Each end of a folding case handle turns in a mount on the case's front wall. One design serves both ends. Measure from the mount's flat face, which looks toward the handle, and from its seat on the wall.

- Handle peg: 6 mm in diameter, axis 11.5 mm above the seat, reaching 6.5 mm past the flat face.
- A clip 9 mm across sits on the peg from 2.8 to 3.5 mm behind the face, and needs free room.
- The wall has two 4.5 mm holes, 9.5 mm behind the face and 7.5 mm to each side of the peg. They are reached only from inside; wall, backing and washer are 13.8 mm thick together.
- Load: 200 N at the peg, square to the wall or along it.
- Hands and clothing brush against it; no fastener may show.
- 2,000 a year, two to a case.

Nothing may catch or show, so the mount is a half dome, 25 mm long and 19 mm high, with its screws hidden underneath. It is moulded in glass-filled nylon and hollowed to walls of 2.5 mm. That keeps the thickness even and leaves room for the clip, which sits just behind the flat wall.

The peg's bore is 6.3 mm. At 200 N it sees 200 / (6 x 2.5) = 13 MPa.

Two 8.4 mm bosses stand over the wall's holes. A 4.2 x 25 tapping screw reaches 25 - 13.8 = 11.2 mm into them, so the 3.3 mm pilots are 12.2 mm deep. A pull square to the wall pries the mount about its far end, and each screw takes 200 x 23.75 / 15.5 / 2 = 153 N. Over about 8 mm of full thread that is 1.5 MPa in shear.

The flat face and its bore lie across the mould's pull and need a slide.

CAD program (FreeCAD, mm):

```python
"""Handle mount."""

import math

import FreeCAD as App
import Part
from FreeCAD import Vector

PIVOT_Z = 11.5
PEG_D = 6
PEG_L = 7
MOUNT_L, MOUNT_R, MOUNT_WALL = 25, 19, 2.5
MOUNT_SCREWS = [(9.5, -7.5), (9.5, 7.5)]
BOSS_D = 8.4
PILOT = 3.3
PILOT_DEPTH = 12.2
FIT = 0.3


def dome(inset=0):
    length, radius = MOUNT_L - inset, MOUNT_R - inset
    ellipse = Part.Ellipse(Vector(0, 0, 0), length, radius)
    profile = Part.Wire([
        Part.LineSegment(Vector(0, 0, 0), Vector(length, 0, 0)).toShape(),
        Part.ArcOfEllipse(ellipse, 0, math.pi / 2).toShape(),
        Part.LineSegment(Vector(0, radius, 0), Vector(0, 0, 0)).toShape(),
    ])
    return Part.Face(profile).revolve(Vector(0, 0, 0), Vector(1, 0, 0), 180)


def tapered_pins(diameter, height, taper):
    r = diameter / 2
    r_top = r - height * math.tan(math.radians(taper))
    return [Part.makeCone(r, r_top, height, Vector(x, y, 0)) for x, y in MOUNT_SCREWS]


def mount_hollow():
    # the flat wall's inner face leans by 1 degree, as the bosses' sides do
    front = Part.makeBox(
        MOUNT_L, 4 * MOUNT_R, 4 * MOUNT_R, Vector(0, -2 * MOUNT_R, -2 * MOUNT_R)
    )
    front.rotate(Vector(0, 0, 0), Vector(0, 1, 0), 1)
    front.translate(Vector(MOUNT_WALL, 0, 0))
    bosses = tapered_pins(BOSS_D, MOUNT_R, -1)
    return dome(MOUNT_WALL).common(front).cut(bosses).removeSplitter()


pilots = tapered_pins(PILOT, PILOT_DEPTH, 0.5)
peg_hole = Part.makeCylinder(
    (PEG_D + FIT) / 2, PEG_L, Vector(0, 0, PIVOT_Z), Vector(1, 0, 0)
)
mount = dome().cut(mount_hollow()).cut(pilots).cut(peg_hole).removeSplitter()

result = mount
Part.show(result)
```
